Medium and additives drip into a stirred culture vessel through small tubes, four in each vessel, which makes 1,200 a year. Heights are from the lid's top face.

- Each tube is fixed for good, with no crevice, in a 4.6 mm hole of a steel block that reaches from 11 mm above to 14 mm below the datum.
- The lid's underside is 15 mm below the datum. Drops must fall clear of lid and block.
- On top goes a silicone hose of 3 mm bore, pushed on by hand with about 25 N.
- The holes are 7.8 mm apart, and neighbouring hoses must not touch.
- Little liquid should stay in the tube.
- Touches the culture's feed; steam at 121 °C.

Tube and hose barb are one piece, turned from 316, so there is no joint between them to clean.

The stem is 4.5 mm across, which leaves 0.05 mm all round in the 4.6 mm hole for the braze to fill. The barb's crest is also 4.5 mm, so the tube passes through the hole either end first. Behind the crest the neck is 3.5 mm, and the stretched hose closes in there and grips.

The barb is 10 mm long and begins 4 mm above the block, which keeps the hose's end off it. At the bottom the tube reaches 22 mm below the datum, 7 mm under the lid, so a drop hangs from the tube and not from the lid.

A 2 mm bore over 47 mm holds only 3.14 x 47 = 148 mm³, about 0.15 ml. It leaves 0.75 mm of wall at the neck, where 25 N on 6.5 mm² gives 4 MPa.

The part in build123d (millimetres):

```python
"""Feed tube."""

from build123d import *

FEED_TUBE, FEED_BORE, FEED_TOP, FEED_END = 4.5, 2, 25, -22


def turned(*profile, mode=Mode.ADD):
    """Revolves corners (diameter, z) about Z into the part being built."""
    with BuildPart() as body:
        with BuildSketch(Plane.XZ):
            with BuildLine():
                Polyline(*dict.fromkeys((d / 2, z) for d, z in profile), close=True)
            make_face()
        revolve(axis=Axis.Z)
    add(body.part, mode=mode)


def barrel(d, z0, z1, low=0, high=0, mode=Mode.ADD):
    """A round step from z0 up to z1, its low and high edges chamfered; a negative chamfer flares, as at a bore's mouth."""
    turned((0, z0), (d - 2 * low, z0), (d, z0 + abs(low)), (d, z1 - abs(high)), (d - 2 * high, z1), (0, z1), mode=mode)


def barb(d, root, tip):
    """A hose nipple with one crest of diameter d."""
    crest = tip - 0.4 * (tip - root)
    turned((0, root), (d - 1, root), (d - 1, crest - 1), (d, crest - 1), (d, crest), (d - 1, tip), (0, tip))


with BuildPart() as feed:
    barrel(FEED_TUBE, FEED_END, FEED_TOP - 10)
    barb(FEED_TUBE, FEED_TOP - 10, FEED_TOP)
    Hole(FEED_BORE / 2)

result = feed.part
```
